- Holds two flat cables beside a mast on a crane's travelling hoist, so that they can't swing into it.
- The mast is an upright 40 mm square tube with 6 mm corner radii. All distances count from its axis, to one side.
- Both cables run downward side by side, each 33 mm wide and up to 7.4 mm thick. Their middles lie 107.5 and 152.5 mm out.
- Each cable is tied at both of its edges with ordinary cable ties.
- A separate rope takes the cables' pull. What remains is their weight, about 1 kg/m over 1.5 m, or 15 N.
- The hall is dusty but dry.
- Two per crane, 600 a year.

Two cables have four edges to tie, but three slots are enough. The gap between the cables is 45 − 33 = 12 mm, so one 8 mm slot at 130 mm serves both, with 2 mm to each cable. The outer slots, at 85 and 175 mm, also lie 2 mm beside the cables' edges.

The rung is a flat strip, 204 × 30 × 5 mm, laser-cut from S235 with its slots. It is welded to the mast and galvanised with it. Its 30 mm stand upright, so the cables' weight bends it the stiff way: 15 N × 110 mm / (5 × 30²/6) = 2 N/mm² at the mast. The slots are 12 mm high and leave 9 mm of steel above and below.

At the root the strip covers the flat of the mast's face and stops where the far corner begins to round, so its weld lies on flat steel. The free corners are rounded to 5 mm.

The part in CadQuery (millimetres):

```python
"""Cable rung. x counts from the mast's axis, with the cables on the -x side; y is up, and z = 0 lies on the mast's face."""

import cadquery as cq

TUBE_WALL = 3  # of the mast, whose corner radius is twice this
TRACKS_X = (-910, -1320)  # from the middle of the crane's girder, as is TOW_X: the track that both cables hang from, and an empty one
SADDLE_W = 90
TOW = 40
TOW_X = -780
RUNG_W = 30
RUNG_T = 5
RUNG_SLOT = (8, 12)

# each flat cable is tied through the slots at its two edges
middle, root = TRACKS_X[0] - TOW_X, TOW / 2 - 2 * TUBE_WALL
tip = middle - SADDLE_W / 2 - RUNG_W / 2
slots = (
    cq.Workplane("XY")
    .pushPoints([(middle + edge * SADDLE_W / 2, 0) for edge in (-1, 0, 1)])
    .rect(*RUNG_SLOT)
    .extrude(RUNG_T)
    .edges("|Z")
    .fillet(3)
)
result = (
    cq.Workplane("XY", origin=(tip, 0, 0))
    .box(root - tip, RUNG_W, RUNG_T, centered=(False, True, False))
    .edges("|Z and <X")
    .fillet(5)
    .cut(slots)
)
```
